One piece must hang both a thruster and a fin under the flat keel of each hull. Port and starboard should share it; 100 a year.

Positions are from the front hull threads, on the hull's centre line, in mm aft:
- Hull: M6 threads in pairs, ±24 at 0, ±21 at 125, ±16 at 250
- Fin: 10 mm aluminium, with two upward tabs 20 long, at 23 and 81
- Thruster: four M3 threads on a 19 mm square centred at 198, and a radial screw at 179 that needs a driver from above
- Cable guard: one M4 screw from below at 158, 24 to the inboard side

The fin's tip, 106 mm below this piece, takes 100 N sideways. The thruster pushes with about 38 N, 52 mm below. It all works under water, in harbours too.

The side load decides the layout. At the hull, 100 N acts 112 mm down through a 6 mm plate, which makes 11.2 N m. If the middle pair of screws, nearest the load, took it alone, one would be pulled by 11,200 / 42 = 267 N. A single centre row would have to resist that by prising.

So it is a flat plate with a 30 mm spine and a 22 mm wide arm across each screw pair. Laser-cut 5052-H32 needs no bends, resists water and welds to the fin. Two slots take the fin's tabs with 0.2 mm all round.

The thruster's M3 screws go in from above and are countersunk, so they lie flush under the keel. They are fitted before the plate goes on the hull. A 6.6 mm hole gives the driver its way to the radial screw. Small ears on both sides carry M4 threads for the cable guard, so one plate fits either hull.

The model, in CadQuery:

```python
"""Thruster bracket. A shoe under the keel that carries skeg (the fin) and thruster. x counts from the hull's centre line, y runs aft with the front hull threads at y = 365, z up from the plate's underside. Only KEEL_Z counts up from the fin's tip, and ARM_SCREW_Z and NOZZLE_PAD_Z count aft from THRUSTER_Y."""

import math
import cadquery as cq

SIDES = (1, -1)  # port, starboard
DOWN = (0, 0, -1)
CLEAR = {3: 3.4, 3.5: 4, 4: 4.5, 5: 5.5, 6: 6.6}  # clearance holes
COUNTERSINK = 6.8  # for ISO 10642 M3
KEEL_Z = 114
THRUSTER_Y = 530
ARM_SCREW_Z = 14
NOZZLE_PAD_Z = 33
NOZZLE_PAD_PITCH = 19
CLIP_REACH = 17
BRACKET_THICK, BRACKET_SPINE, BRACKET_ARM, BRACKET_RADIUS = 6, 30, 22, 5
BRACKET_BOLTS = [(24, 365), (21, 490), (16, 615)]  # in pairs beside the bilges, to take the skeg's side loads
SKEG_THICK = 10
SKEG_TABS_Y, SKEG_TAB, SKEG_PLAY = (388, 446), 20, 0.2  # they locate it in the bracket for welding
_, CLIP_Y = BRACKET_BOLTS[1]
LEAD_Y = CLIP_Y + CLIP_REACH
FAIRING_TAB = 14
FAIRING_FOOT_SCREW = (24, LEAD_Y + 16)
THRUSTER_BOLTS = [((way * x, y, KEEL_Z), DOWN) for x, y in BRACKET_BOLTS for way in (-1, 1)]
NOZZLE_INSERTS = [(x * NOZZLE_PAD_PITCH / 2, NOZZLE_PAD_Z + z * NOZZLE_PAD_PITCH / 2) for x in (-1, 1) for z in (-1, 1)]
BRACKET_TAPS, BRACKET_SINKS = [(side * FAIRING_FOOT_SCREW[0], FAIRING_FOOT_SCREW[1]) for side in SIDES], [(x, THRUSTER_Y + z) for x, z in NOZZLE_INSERTS]

(_, front), *_, (_, back) = BRACKET_BOLTS


def arm(x, y, width):
    return cq.Workplane("XY").moveTo(0, y).slot2D(2 * x + width, width).extrude(BRACKET_THICK)


bracket = cq.Workplane("XY").moveTo(0, (front + back) / 2).rect(BRACKET_SPINE, back - front).extrude(BRACKET_THICK)
for x, y in BRACKET_BOLTS:
    bracket = bracket.union(arm(x, y, BRACKET_ARM))
bracket = bracket.union(arm(*FAIRING_FOOT_SCREW, FAIRING_TAB - 2))  # ears for the lead's guard, on either hull
bracket = (
    bracket.edges("|Z")
    .filter(lambda e: math.isclose(abs(e.Center().x), BRACKET_SPINE / 2, abs_tol=1e-5) and e.Center().y < THRUSTER_Y)
    .fillet(BRACKET_RADIUS)
)
bracket = (
    bracket.faces(">Z").workplane(origin=(0, 0, 0))
    .pushPoints([(0, y) for y in SKEG_TABS_Y])
    .rect(SKEG_THICK + 2 * SKEG_PLAY, SKEG_TAB + 2 * SKEG_PLAY)
    .cutThruAll()
    .pushPoints([(x, y) for (x, y, _), _ in THRUSTER_BOLTS] + [(0, THRUSTER_Y + ARM_SCREW_Z)])  # the last is the driver's way to the thruster's radial screw
    .hole(CLEAR[6])
    .pushPoints(BRACKET_TAPS)
    .hole(4)
    .pushPoints(BRACKET_SINKS)
    .cskHole(CLEAR[3], COUNTERSINK, 90)
)

result = bracket
```
